- Turns a potentiometer with a servo's output gear, so that the electronics know the angle.
- It sits in a pocket in the gear's underside, on the axis: 5.2 mm long, 3.4 mm wide, round ends, 2 mm deep. It has to stay there when the sensor is pulled off.
- The potentiometer's shaft comes up from below on the same axis. Its end is a blade, 1.4 mm thick and 3 mm across, which engages over 1.8 mm.
- No backlash between gear and blade, over 105° each way from neutral.
- The potentiometer is delicate: pushing the blade in should take 10 N or less.
- Torque is only the potentiometer's own friction. Some grease gets in.
- 4,000 pieces a year.

Zero backlash and a light push pull against each other, so the grip on the blade has to be springy. Acetal is elastic, slides well and stands grease. At 4,000 a year a small mould with a straight pull is worth having.

The outline is 0.08 mm larger than the pocket, but the middle is cut to a waist of 3.2 mm. Only the round ends are therefore tight in the gear. The two long walls stand 0.1 mm clear of the pocket and can flex.

The blade's slot is 1.5 mm wide, looser than the blade. On each wall one rib, 1.2 mm long, narrows it to 1.36 mm. The ribs are 0.04 mm tight on the 1.4 mm blade, and pushing it in takes an estimated 5 N. A tight fit over the whole slot would be much stiffer.

A 0.3 mm chamfer on the upper edge leads the piece into its pocket.

CAD program (CadQuery, mm):

```python
"""Sensor coupling."""

import cadquery as cq

LEAD_IN = 0.3
COUPLING_L, COUPLING_W, COUPLING_H, COUPLING_PRESS = 5.2, 3.4, 2, 0.08  # tight by its round ends in the gear's pocket
COUPLING_WAIST, BLADE_ROOM, RIB_W, RIB_PRESS = 3.2, 0.1, 1.2, 0.04  # its free walls spring two ribs onto the blade: no backlash, and 5 N to push on
POT_SHAFT_D = 3
POT_BLADE_T = 1.4
UP = (True, True, False)


def blade_slot():
    rib_y = (POT_BLADE_T - RIB_PRESS + RIB_W) / 2
    ribs = cq.Workplane("XY").pushPoints([(0, -rib_y), (0, rib_y)]).rect(RIB_W, RIB_W).extrude(COUPLING_H)
    return (
        cq.Workplane("XY")
        .circle((POT_SHAFT_D + BLADE_ROOM) / 2)
        .extrude(COUPLING_H)
        .intersect(cq.Workplane("XY").box(COUPLING_L, POT_BLADE_T + BLADE_ROOM, COUPLING_H, centered=UP))
        .cut(ribs)
    )


coupling = (
    cq.Workplane("XY")
    .slot2D(COUPLING_L + COUPLING_PRESS, COUPLING_W + COUPLING_PRESS)
    .extrude(COUPLING_H)
    .faces(">Z")
    .edges()
    .chamfer(LEAD_IN)
    .intersect(cq.Workplane("XY").box(2 * COUPLING_L, COUPLING_WAIST, COUPLING_H, centered=UP))
    .cut(blade_slot())
)

result = coupling
```
